A wheel hub is held on its spindle by one central nut, which also clamps the bearing stack behind it. The nut is too small to reach the hub, and I need the piece that bridges the two.

Datum is the flat shoulder in the hub, facing outwards. The hub's bore there is 25 mm, opened to 26 mm by a chamfer, and the recess around the shoulder is 37 mm across. An 8 mm keyway cuts the shoulder on one side, out to a radius of 15.8 mm. The spindle's 25 mm part stops 0.5 mm below the shoulder. A 16 mm thread runs from 2.5 to 28 mm beyond it, the last 1.2 mm chamfered. The nut is M16 × 1.5, 24 mm across flats and 19.6 mm high with its locking collar, and has to sit fully on the thread.

The hub is aluminium 7075. The piece must take the nut's full tightening force without dishing, and a 687 N side pull from the wheel. It sits in a dry space under a cap. 240 a year.

The nut's 24 mm flats lie inside the hub's 26 mm chamfer, so all its force has to cross from a small ring to a larger one. An ordinary thin washer would dish into the bore.

I make it 6 mm thick. The thread leaves 28 − 19.6 = 8.4 mm at most, so the nut still sits fully on it; 2.4 mm stand out, half of them chamfer. The outside is 34 mm, which drops into the 37 mm recess with 1.5 mm all round. With its 0.5 mm chamfer it bears on the aluminium from 26 to 33 mm, an area of about 300 mm² without the keyway. The bore is 16.5 mm, to pass the thread freely.

The material is 42CrMo4, strong enough not to take a set under the nut. It is turned and parted off the bar, with both edges chamfered on each side, so it can go on either way round.

The part in CadQuery (millimetres):

```python
"""Hub washer."""

import cadquery as cq

HUB_NUT_Z = 146
HUB_WASHER_T = 6

SPINDLE_THREAD = (16, 1.5, HUB_NUT_Z + 2.5, HUB_NUT_Z + 28)  # diameter, pitch, from, to

washer = (
    cq.Workplane("XY")
    .circle(34 / 2)
    .circle((SPINDLE_THREAD[0] + 0.5) / 2)
    .extrude(HUB_WASHER_T)
    .edges("%CIRCLE")
    .chamfer(0.5)
)

result = washer
```
